Four motor-driving transistors hang under a small circuit board and switch about 1.8 A at stall. Their heat has to reach the metal case below, and the board, which has no screws, must be kept pressed up against its ledges.

From the case floor to the transistors' faces is 1.6 mm. The floor is 6.6 mm wide between walls. Measured from the centre of the transistor group, it runs 3.0 mm one way to a drop where the lead comes in, and 3.25 mm the other way to the motor's pocket. Heights vary a little with soldering. The part must insulate at 8.4 V. Quantity: 4,000 a year.

One soft piece can do both jobs: carry heat and act as the spring under the board. Ceramic-filled silicone sheet conducts heat, insulates, stands the warmth and follows uneven solder heights. It is die-cut, as the shape is flat.

The sheet is 2.0 mm thick in a 1.6 mm gap, so it is squeezed by a fifth and keeps pushing the board upward. The outline is 4 × 5 mm with 1 mm corners. Centred under the transistors, it stops 1.0 mm short of the drop and 0.8 mm from each side wall, which gives the squeezed silicone room to spread. Its own tack holds it on the floor while the case is closed.

The part in FreeCAD (millimetres):

```python
"""Thermal pad."""

import FreeCAD as App
import Part
from FreeCAD import Vector

CASE_R = 1.0
PAD_L = 4.0
PAD_W = 5.0
PAD_T = 2.0

pad = Part.makeBox(PAD_L, PAD_W, PAD_T, Vector(-PAD_L / 2, -PAD_W / 2, 0))
corners = [e for e in pad.Edges if abs(e.CenterOfMass.z - PAD_T / 2) < 1e-6]
pad = pad.makeFillet(CASE_R, corners)

result = pad
Part.show(result)
```
